This piece joins a vertical rack to the clear stop plate that it raises and lowers under a wearer's palm, on the thumb side.

Origin on the rack's centre line, 2 mm below the stop plate. x runs toward the wrist, y toward the middle of the hand, z up.
- Stop plate: 3 mm acrylic, 62 mm along x, from y = -10.75 to 36.5, underside at z = 2.
- Rack: x = -2.5 to 3.6, 6.5 mm wide. Its top end must bear directly on the stop plate.
- Steel spine: 3 mm thick and 30 mm long, glued upright into the rack at x = 0.2, y = 0. It runs from z = -25.3 up through this part into the stop plate, to z = 4.7, and takes two thirds of the bending from a push beside the rack.
- Two steel rods, 3 mm thick and 24 mm long, stand upright at x = -6.25 and 18.75, y = 1.5. They pass up through the stop plate and must reach at least z = 22 to stay guided at the bottom of the stroke.
- At the bottom of the stroke a fixed plate lies at z = -2.7.
- A fingertip may press with 60 N at (±25, 32.75).

Quantity: 5 a year.

The rack's end is small and the plate it carries is wide, so this part spreads the joint. It is PLA, printed with its glue face on the bed, which makes that face flat.

A bar 58 x 14 x 2 mm runs along the stop plate. Supporting the acrylic out to y = 7 cuts the fingertip's bending lever from 29.5 mm, at the rack's flank, to 25.75 mm. The push lands 6 mm from the plate's end and spreads at 45° over 6 + 25.75 = 31.75 mm of its length, a section of 47.6 mm³. That is 60 x 25.75 / 47.6 mm³ = 32 MPa, half of what acrylic bears.

Round the rack, a head 2.5 mm deep makes the socket 4.5 mm long. It uses the space below and stops 0.2 mm short of the fixed plate. The socket goes right through, so the rack pushes on the stop plate itself. A push beside the rack also bends the joint: the steel spine takes two thirds of that, and the PLA rack in its glued socket takes the rest.

The rods sit in blind holes with 0.6 mm floors that set their height. One goes down into the head and ends at z = 22.1. The other stands in the thin bar and ends at 24.6. Both clear the 22 mm asked.

The part in build123d (millimetres):

```python
"""Rail. The thumb side's. z = 0 between the bar and its head."""

from build123d import *

ON_FLOOR = (Align.CENTER, Align.CENTER, Align.MIN)
HANGING = (Align.CENTER, Align.CENTER, Align.MAX)
POST_NUT = (5, 8, 4.7)  # ISO 4032 M5
ROD_D = 3
GLUE_GAP = 0.15
CLOSE_GAP = 0.1
LEAD_IN = 0.4
SLEEVE_L = 17
GUIDE_Z = SLEEVE_L + POST_NUT[2]
PIN_PITCH = 12.5
FOOT_T = 1.5
MODULE = 1.125
PINION_TEETH = 16
PITCH_R = MODULE * PINION_TEETH / 2
PINION_X = 14
RACK_Y = 39
RACK_W = 6.5
RACK_BACK = -2.5
RACK_LINE = PINION_X - PITCH_R
RACK_ROOT = RACK_LINE - 1.25 * MODULE
STOP_T, STOP_GAP = 3, 0.2  # a fingertip's 60 N on the farthest pin bend the plate to 32 MPa, half of what acrylic bears
STOP_Z = GUIDE_Z - FOOT_T - STOP_GAP - STOP_T
RAIL_L, RAIL_W, RAIL_T = 58, 14, 2
HEAD_X, HEAD_L, HEAD_T = -2, 17, 2.5
RAIL_Z = STOP_Z - RAIL_T
ROD_XS = (-PIN_PITCH / 2, 1.5 * PIN_PITCH)
ROD_Y = 3 * PIN_PITCH
ROD_FLOOR = 0.6
ROD_ZS = (RAIL_Z - HEAD_T + ROD_FLOOR, RAIL_Z + ROD_FLOOR)

with BuildPart() as part:
    Box(RAIL_L, RAIL_W, RAIL_T, align=ON_FLOOR)
    with Locations((HEAD_X, 0)):
        Box(HEAD_L, RAIL_W, HEAD_T, align=HANGING)
    with Locations(((RACK_BACK + RACK_ROOT) / 2, 0, -HEAD_T)):
        Box(RACK_ROOT - RACK_BACK + 2 * GLUE_GAP, RACK_W + 2 * GLUE_GAP, HEAD_T + RAIL_T, align=ON_FLOOR, mode=Mode.SUBTRACT)  # the rack stands against the stop plate
    chamfer(part.faces().sort_by(Axis.Z)[0].inner_wires()[0].edges(), LEAD_IN)
    for x, z in zip(ROD_XS, ROD_ZS):
        with Locations((x, RACK_Y - ROD_Y, RAIL_T)):
            Hole(ROD_D / 2 + CLOSE_GAP, STOP_Z - z)

result = part.part
```
